We need 200 left side walls a year for a tracked robot's hull, each also the inner track frame and a lifting handle for 230 N. From the ground under the hull's middle (x forward, z up, mm), it carries a gearmotor (pilot 22, four M3 on a 28 circle) at (-119, 81), an 8 mm rocker pin at (-4, 40.5), 8 mm spigots at x -83.5 and 75.5, z 70 and 92, and 14 mm wide spring saddles that push up at x -43 and 35, z 54. A tensioner's guide, 16 × 11.7, slides from 1 behind to 7 ahead of (114, 81), with M2.5 screws at x 93 and 98.5, z 73 and 89; the rocker's ends must stop at z 47; M3-tapped blocks inside sit at (±72, 109), (±84, 109), (±44, 63), (±56, 63), (±136, 99) and (±143, 71.5); the hull runs from z 56 to 116 and is 300 long, and brackets above it take three M4 screws 47 apart.

Motor, pivot, tensioner and handle must keep their places to each other, so one flat 2.5 mm sheet holds them all. It is laser-cut, and the fitted holes are reamed. Quarter-hard 304 resists rust and yields at 515 MPa.

- The grip is 11 mm high over a window 75 mm wide at its top. At the middle bracket hole, which lies 0.5 mm below the grip's middle, 230 N × 75 / 4 / 42.3 mm³ = 102 MPa. Edges left square from the laser can cut the hand that lifts, so those of handle and window are rounded to 0.5 mm on both faces.
- The slot is 24 × 12 mm: the guide's 16 mm and its 8 mm of travel. Its ends are the stops.
- The lower edge drops from z 56 to 47 over the road wheels, where it stops the rocker. A lobe reaches down to z 27.5 round the pin.
- Notches 14.4 mm wide beside the lobe seat the saddles.
- Twelve M3 holes are countersunk 1.7 mm deep from outside, so none of their heads stands out toward the belt.

CAD program (CadQuery, mm):

```python
"""Left wall: x points backward, y up from the ground, and z = 2.5 is the outer face. The right wall, which it mirrors, has x forward."""

import math
import cadquery as cq

PLATE = 2.5  # stainless walls, outer plates and rockers
COVER = 2  # deck, floor, panels and strap
CLEAR = {2.5: 2.9, 3: 3.4, 4: 4.5}  # ISO 273, medium
SINK = 6.72  # head of ISO 10642 M3
HULL_END = 150  # half the length
HULL_TOP, HULL_BOTTOM = 116, 56
PANEL_IN = HULL_END - COVER
DECK_UNDER, FLOOR_TOP = HULL_TOP - COVER, HULL_BOTTOM + COVER
DECK_EDGE_X = 78
FLOOR_SCREW_X = 50
PANEL_LOW_Z = 65.5
EDGE_H = 10
EDGE_HOLE = 6
CORNER_HOLE = (12, 15)
GEAR_X = -4  # middle of handle and running gear
HANDLE_FOOT, HANDLE_CROWN, HANDLE_TOP = 76, 55, 153
WINDOW_FOOT, WINDOW_CROWN, WINDOW_BOTTOM, WINDOW_TOP = 50, 37.5, 118, 142
HANDLE_HOLE, HANDLE_HOLE_PITCH, HANDLE_HOLE_Z = 4.5, 47, 147
HAND_R, HANDLE_ROOT = 0.5, 82  # rounding for the hand that lifts; it ends so far from the handle's middle, just beyond the feet
BELT_PITCH = 8
BELT_TEETH = 86
BELT_LAND = 0.686
RIB_H = 3.4
BELT_HALF = BELT_LAND + RIB_H
WHEEL_TEETH = 22
WHEEL_PITCH_R = WHEEL_TEETH * BELT_PITCH / (2 * math.pi)
DRIVE_X, AXLE_Z = -119, 81
ROAD_D = 46
ROAD_SPAN = 76.5
ROAD_Z = ROAD_D / 2 + 2 * BELT_HALF
PIVOT_Z = 40.5
OUTER_BOTTOM = 47
LOBE_FOOT, LOBE_BOTTOM, LOBE_R = 23, 27.5, 7
SKIRT_END, SKIRT_RUN = 86, 9  # the wall reaches as low as the outer plate over the road wheels
STANDOFF_SPIGOT = 8
STANDOFFS = [(GEAR_X + way * 79.5, AXLE_Z + rise * 11) for way in (-1, 1) for rise in (1, -1)]
SHAFT = 8  # gearhead shaft, axles and pivot
SPRING_X = 39
NOTCH_HALF = 7.2
NOTCH_TOP = 54
SLIDE, SLOT_H = (-1, 7), 12  # driving backward pulls the idler to the rear stop, which leaves 1.7 mm of slack; a tooth jumps at 7.6
SLIDER_REAR = -8
TENON_L = -2 * SLIDER_REAR
ANCHOR_THREAD = 2.5
ANCHOR_HOLES = [(x, y) for x in (-21, -15.4) for y in (-8, 8)]
PILOT_D = 22
BOLT_CIRCLE = 28


def belt_path(idler_x):
    """For each wheel, clockwise from the drive wheel: centre, pitch radius, heading and length of the run that leaves it, and the wrap on the next."""
    road_r = ROAD_D / 2 + BELT_HALF
    wheels = [(DRIVE_X, AXLE_Z, WHEEL_PITCH_R), (idler_x, AXLE_Z, WHEEL_PITCH_R), (GEAR_X + ROAD_SPAN, ROAD_Z, road_r), (GEAR_X - ROAD_SPAN, ROAD_Z, road_r)]
    runs = []
    for (x, z, r), (x2, z2, r2) in zip(wheels, wheels[1:] + wheels[:1]):
        apart = math.hypot(x2 - x, z2 - z)
        runs.append((math.atan2(z2 - z, x2 - x) - math.asin((r - r2) / apart), math.sqrt(apart**2 - (r - r2) ** 2)))
    return [(wheels[k], *runs[k], wheels[(k + 1) % 4], (runs[k][0] - runs[(k + 1) % 4][0]) % math.tau) for k in range(4)]


def idler_place():
    """Where the idler stands when the belt is taut."""
    near, far = 0, HULL_END
    while far - near > 1e-6:
        x = (near + far) / 2
        length = sum(run + wrap * wheel[2] for _, _, run, wheel, wrap in belt_path(x))
        near, far = (x, far) if length < BELT_PITCH * BELT_TEETH else (near, x)
    return x


IDLER_X = idler_place()


def outline(corners):
    """A face through (x, y) or (x, y, radius) corners."""
    sketch = cq.Sketch().polygon([corner[:2] for corner in corners + corners[:1]])
    for x, y, radius in [corner for corner in corners if len(corner) == 3]:
        sketch = sketch.reset().vertices(cq.selectors.NearestToPointSelector((x, y, 0))).fillet(radius)
    return sketch.reset()


def both_ways(half, middle=0):
    """Corners right of a middle line, and their mirror images after them."""
    return [(middle + x, *rest) for x, *rest in half] + [(middle - x, *rest) for x, *rest in half[::-1]]


GEARHEAD_BOLTS = [(DRIVE_X + i * BOLT_CIRCLE / 8**0.5, AXLE_Z + j * BOLT_CIRCLE / 8**0.5) for i in (-1, 1) for j in (-1, 1)]
EDGE_BLOCKS = [(way * x, z) for x, z in ((DECK_EDGE_X, DECK_UNDER - EDGE_H / 2), (FLOOR_SCREW_X, FLOOR_TOP + EDGE_H / 2)) for way in (-1, 1)]
WALL_SCREWS = [
    *[(x + way * EDGE_HOLE, z) for x, z in EDGE_BLOCKS for way in (-1, 1)],
    *[(way * (PANEL_IN - CORNER_HOLE[0]), DECK_UNDER - CORNER_HOLE[1]) for way in (-1, 1)],
    *[(way * (PANEL_IN - EDGE_H / 2), PANEL_LOW_Z + EDGE_HOLE) for way in (-1, 1)],
]
ANCHOR_SCREWS = [(IDLER_X + x, AXLE_Z + y) for x, y in ANCHOR_HOLES]


def slot_outline(ahead):
    """The tensioner's slot: room for the slider's travel, and for so much of it ahead of the axle."""
    rear, front = IDLER_X + SLIDER_REAR + SLIDE[0], IDLER_X + ahead + SLIDE[1]
    return outline([(x, AXLE_Z + rise * SLOT_H / 2, 0.5) for x, rise in ((rear, -1), (front, -1), (front, 1), (rear, 1))])


def lobe_corners(*beyond):
    """The lower edge of wall and outer plate: the pivot's lobe between the notches for the saddles."""
    inner, outer = SPRING_X - NOTCH_HALF, SPRING_X + NOTCH_HALF
    return both_ways([*beyond, (outer, OUTER_BOTTOM, 1), (outer, NOTCH_TOP), (inner, NOTCH_TOP), (inner, OUTER_BOTTOM + 3, 5), (LOBE_FOOT, LOBE_BOTTOM, LOBE_R)], GEAR_X)[::-1]


def make_handle():
    """The handle on a strip of the hull's upper edge. It is rounded before it joins the wall, so that the rounding ends with the strip."""
    grip = outline(both_ways([(HANDLE_ROOT, DECK_UNDER), (HANDLE_ROOT, HULL_TOP), (HANDLE_FOOT, HULL_TOP, 5), (HANDLE_CROWN, HANDLE_TOP, 6)], GEAR_X))
    window = outline(both_ways([(WINDOW_FOOT, WINDOW_BOTTOM, 2), (WINDOW_CROWN, WINDOW_TOP, 5)], GEAR_X))
    return (
        cq.Workplane("XY")
        .placeSketch(grip)
        .extrude(PLATE)
        .cut(cq.Workplane("XY").placeSketch(window).extrude(PLATE))
        .edges("<Z or >Z")
        .filter(lambda edge: edge.Center().y > HULL_TOP - HAND_R)
        .fillet(HAND_R)
    )


def make_right_wall():
    lobe = lobe_corners((SKIRT_END + SKIRT_RUN, HULL_BOTTOM, 3), (SKIRT_END, OUTER_BOTTOM, 3))
    root = both_ways([(HANDLE_ROOT, HULL_TOP), (HANDLE_ROOT, DECK_UNDER)], GEAR_X)  # the handle's strip fills it
    plate = outline([(-HULL_END, HULL_BOTTOM, 1), *lobe, (HULL_END, HULL_BOTTOM, 1), (HULL_END, HULL_TOP, 1), *root, (-HULL_END, HULL_TOP, 1)])
    slot = cq.Workplane("XY").placeSketch(slot_outline(TENON_L / 2)).extrude(PLATE)  # its ends stop the slider
    return (
        cq.Workplane("XY")
        .placeSketch(plate)
        .extrude(PLATE)
        .cut(slot)
        .union(make_handle())
        .faces(">Z")
        .workplane(origin=(0, 0, PLATE))
        .pushPoints([(GEAR_X + i * HANDLE_HOLE_PITCH, HANDLE_HOLE_Z) for i in (-1, 0, 1)])
        .hole(HANDLE_HOLE)
        .pushPoints([(DRIVE_X, AXLE_Z)])
        .hole(PILOT_D)
        .pushPoints(GEARHEAD_BOLTS)
        .hole(CLEAR[3])
        .pushPoints([(GEAR_X, PIVOT_Z)])
        .hole(SHAFT)
        .pushPoints(STANDOFFS)
        .hole(STANDOFF_SPIGOT)
        .pushPoints(ANCHOR_SCREWS)
        .hole(ANCHOR_THREAD)  # M2.5
        .pushPoints(WALL_SCREWS)
        .cskHole(CLEAR[3], SINK, 90)
    )


result = make_right_wall().mirror("YZ")
```
